Three stabs leave the back of a switch box and plug onto 575 V bus bars. They need a part that spaces them, takes their push and guides them in.

Datum: the middle stab and the outer face of the box's back. The stabs stand at 44.5 mm pitch, each 3.5 mm thick and 16 mm wide, with tips 51 mm out. Rivet heads of 7 mm diameter stick out on both sides of each, centred 4 mm inside the datum face and 8 mm outside it. Allow 50 N a stab in either direction. The stabs are already in place when this part is fitted.

They pass a box window of 156 x 64 mm. Beside it the box has two 3.4 mm holes for M3 screws, 88 mm either side of the middle stab and 4 mm nearer the box's load end. The duct's face lies 4 mm from the box; its outlet is 139 x 31 mm, centred on the middle stab, and the stabs must not touch its edges. Make 2,000 a year.

The part must go on after the stabs, so it is a comb: three slots, 3.9 mm wide, open at one end, slide over them sideways. The plate is 4 mm thick and fills the gap between box and duct. It then sits between the two rows of rivet heads with 0.5 mm on each side, and those heads hand it the push and the pull.

Two horns guide the unit. They stand 66 mm either side of centre and measure 6 x 30 mm at the root, so the outlet leaves them about 0.5 mm all round. They taper to 2.5 x 16 mm at 60 mm, about 9 mm beyond the stabs, and so enter first.

At 194 mm wide the plate overlaps the window, with a countersunk M3 hole at each side. BMC insulates and stays stiff when warm. It is compression moulded with the flat back on the parting line, 1 degree of draft and no undercuts.

The part in build123d (millimetres):

```python
"""Stab insulator.

y counts from the box's load end, so the middle stab stands at x = 0, y = 362.
z = 0 is the outer face of the box's back; the duct lies towards -z.
"""

from build123d import *

LENGTH = 404
DUCT_FACE = 4
STAB_PITCH = 44.5
STAB_Y = 362
HORN_X, COMB_SCREWS = 66, [(-88, 358), (88, 358)]  # outlet 139 x 31
COPPER, STRAP, BRONZE = 1.5, 16, 1  # a stab's copper thickness, its width, and the thickness of each of its two bronze leaves


def patch(x0, x1, y0, y1, r=0, mode=Mode.ADD):
    """A rectangle from edge to edge in the open sketch."""
    with Locations(((x0 + x1) / 2, (y0 + y1) / 2)):
        size = abs(x1 - x0), abs(y1 - y0)
        return RectangleRounded(*size, r, mode=mode) if r else Rectangle(*size, mode=mode)


slot = COPPER / 2 + BRONZE + 0.2
with BuildPart() as comb:
    with BuildSketch() as plan:
        patch(-97, 97, STAB_Y - 42, STAB_Y + 16.5)
        patch(6 - HORN_X, HORN_X - 6, STAB_Y + 5, LENGTH, mode=Mode.SUBTRACT)
        with GridLocations(STAB_PITCH, 0, 3, 1):
            patch(-slot, slot, STAB_Y - STRAP / 2 - 1.5, LENGTH, mode=Mode.SUBTRACT)
        fillet(plan.vertices(), 1.5)
    extrude(amount=-DUCT_FACE)
    draft(comb.faces().filter_by(Plane.XY, reverse=True), Plane.XY, -1)
    for x in (-HORN_X, HORN_X):  # two horns enter the outlet first and keep the stabs off its edges
        for z, size in ((-DUCT_FACE, (6, 30)), (-50, (4.4, 28.4)), (-60, (2.5, 16))):
            with BuildSketch(Pos(x, STAB_Y, z)):
                Rectangle(*size)
        loft(ruled=True)
    with Locations(*[Pos(x, y, -DUCT_FACE) * Rot(X=180) for x, y in COMB_SCREWS]):
        CounterSinkHole(1.7, 3.36, counter_sink_angle=90)

result = comb.part
```
